A soft disc seals a blower's shaft, and a cover must hold it evenly against the steel plate beneath. The disc is 170 mm across and 3 mm thick, fits closely round a 40 mm shaft turning at 3,450 rpm, and has four spacers, 2.5 mm high, let into it on a 150 mm circle about the shaft, each over an M5 thread in the plate; the end face of the motor is 6.5 mm above the plate near the shaft, and about 15 mm above it over the spacers. It sits in oily air, is fitted before the motor, and 120 a year are wanted.

Height is short near the shaft: the spacers hold the ring 2.5 mm above the plate, and the motor is at 6.5 mm there. A ring of 1.5 mm sheet brings the stack to 4 mm and leaves 2.5 mm free. An M5 head, 3.5 mm high, would not fit in that, but over the spacers it has about 11 mm.

The ring is as wide as the seal, 170 mm, so it presses the disc from 3 to 2.5 mm right out to its rim and leaves no loose outer edge to lift. Its 50 mm bore stays 5 mm away from the shaft all round. Only the soft disc can then touch the shaft, yet just 5 mm of it is left without cover.

Four 5.5 mm holes on the 150 mm circle take the M5 bolts. These clamp the ring on the spacers, so the squeeze does not depend on how hard they are tightened.

I laser cut it from galvanised sheet. The zinc is already on the faces, and a small flat part that is bolted and not welded needs no painting.

The model, in CadQuery:

```python
"""Seal ring."""

import cadquery as cq

SHAFT_HOLE = 50
SEAL_D = 170
SEAL_RING_T = 1.5
SEAL_BOLTS = (4, 150, 45)
CLEAR = {3: 3.4, 4: 4.5, 5: 5.5, 6: 6.6, 8: 9, 10: 11}

bore = SHAFT_HOLE
hole = CLEAR[5]
t = SEAL_RING_T
count, circle, start = SEAL_BOLTS

result = (
    cq.Workplane("XY")
    .circle(SEAL_D / 2)
    .circle(bore / 2)
    .extrude(t)
    .faces(">Z")
    .workplane(origin=(0, 0, t))
    .polarArray(circle / 2, start, 360, count)
    .hole(hole)
)
```
